- Stands on a slotted machine table and carries a ball head, on which a control pendant with a stop button is set by hand.
- Table: T-slots 8 mm wide and 12 mm deep, with M8 slot nuts.
- Ball head: base 30 mm across, M8 thread 12 mm deep from below. Its ball is 23 mm above that base and should come about 50 mm above the table.
- A blow on the stop button, about 200 mm from the ball, can load the joint up to 10 N m, where the ball slips.
- It must be movable along the slot.
- Argon, dust and gloves; nothing sharp. 40 a year.

A stock M8 x 50 stud can do all the holding if the height is right. It uses 11 mm in the slot and 11 mm in the ball head, so the foot becomes 28 mm high. The ball then stands at 51 mm. Loosening one stud frees the foot to slide.

Width decides stability. With 62 mm diameter, less the chamfer, the foot tips about an edge 30 mm from the stud. The blow of 50 N adds 50 N x 51 mm below the ball, so 12.6 N m ask for 420 N of clamping. The ball head stands on the foot by its own 30 mm base, 23 mm below the ball, and there 11.2 N m ask for about 740 N. The one stud clamps both joints, so it must be tightened to at least 750 N, which takes about 1.2 N m on M8.

I turn it from aluminium bar, with a 9 mm hole for the stud. Above a 12 mm high rim, with a small step, it slopes in to 30 mm at the top, where it meets the ball head's base without a ledge. The lower edge has a 1 mm chamfer, and the piece is anodised. The rim's upper edge has a 0.5 mm chamfer: left square, it would be sharp just where a glove takes hold to slide the foot, and would miss the call for nothing sharp.

The model, in FreeCAD:

```python
"""Pendant foot."""

import FreeCAD as App
import Part
from FreeCAD import Vector

CLEARANCE = {2.5: 2.9, 3: 3.4, 4: 4.5, 5: 5.5, 6: 6.6, 8: 9}
PENDANT_FOOT_D, PENDANT_FOOT_H = 62, 28


def turned(profile):
    """Revolves a list of (radius, height)."""
    points = [Vector(r, 0, z) for r, z in profile]
    face = Part.Face(Part.makePolygon(points + points[:1]))
    return face.revolve(Vector(0, 0, 0), Vector(0, 0, 1), 360)


PENDANT_FOOT_PROFILE = [(CLEARANCE[8] / 2, 0), (PENDANT_FOOT_D / 2 - 1, 0), (PENDANT_FOOT_D / 2, 1), (PENDANT_FOOT_D / 2, 11.5), (PENDANT_FOOT_D / 2 - 0.5, 12), (PENDANT_FOOT_D / 2 - 2, 12), (PENDANT_FOOT_D / 2 - 2, 15),
                        (PENDANT_FOOT_D / 2 - 4, 20), (15, PENDANT_FOOT_H), (CLEARANCE[8] / 2, PENDANT_FOOT_H)]

foot = turned(PENDANT_FOOT_PROFILE)

result = foot
Part.show(result)
```
